Our submersible needs extra buoyancy high up, both to keep it upright and to show at the surface. This body lies lengthwise, half sunk in the hull's crown.

Measure x along its axis from midships, forward positive. Two rubber-lined saddles hold it from below at x = -287 and 431, and two rubber-lined hoops hold it from above at x = -314 and 404. All four linings are 10 mm wide and have a radius of 107 mm. Between and beyond them it may grow to 130 mm radius; the ends must stay within x = -700 and 750.

It should lift at least 20 kg net in sea water. It goes to 300 m, 3.02 MPa, and is knocked against the ship's side. Six vehicles a year carry one each.

A hollow shell would have to resist 3 MPa, so this one is filled. It is an HDPE skin with a 5 mm wall, rotationally moulded in one piece. Polyurethane foam is poured in through a 25 mm hole on the underside and carries the pressure. HDPE takes knocks without denting for good.

The body is 1,376 mm long and tapers to blunt, rounded ends. It swells to about 237 mm diameter between the seats. Each pair of linings gets a cylindrical seat of 107 mm radius and 42 mm length, from x = -322 to -280 and from 396 to 438. The body is thicker between the seats than at them, so it cannot slide out lengthwise.

It displaces about 43 litres, or 44 kg of sea water. The skin weighs some 4 kg and foam of 0.40 g/cm³ about 16 kg, which leaves 24 kg of lift.

The part in CadQuery (millimetres):

```python
"""Float. A moulded shell, filled with foam through a hole below"""

import cadquery as cq

FLOAT = dict(wall=5, fill=25, seat=107)
FLOAT_ROWS = [(-660, 10, 10), (-495, 98, 40), (-322, FLOAT["seat"], 0), (-280, FLOAT["seat"], 0), (-104, 120, 1200), (396, FLOAT["seat"], 0), (438, FLOAT["seat"], 0),
              (523, 101, 40), (716, 24, 20)]  # x, radius, blend


def float_body(wall=0):
    rows = [row[:2] for row in FLOAT_ROWS]
    # the base sits one wall below the axis, so the inward offset brings it onto the axis
    points = [(rows[0][0], -wall), *rows, (rows[-1][0], -wall)]
    profile = cq.Wire.makePolygon([cq.Vector(x, y, 0) for x, y in points], close=True)
    for x, r, size in FLOAT_ROWS:
        if size:
            corner = cq.Workplane(obj=profile).vertices(cq.selectors.NearestToPointSelector((x, r, 0)))
            profile = profile.fillet2D(size, corner.vals())
    if wall:
        profile = profile.offset2D(-wall, "arc")[0]
    return cq.Workplane("XY").add(profile).toPending().revolve(360, (0, 0, 0), (1, 0, 0))


outside, inside = float_body(), float_body(FLOAT["wall"])
fill_hole = cq.Workplane("XY").center(100, 0).circle(FLOAT["fill"] / 2).extrude(-200)

result = outside.cut(inside).cut(fill_hole)
```
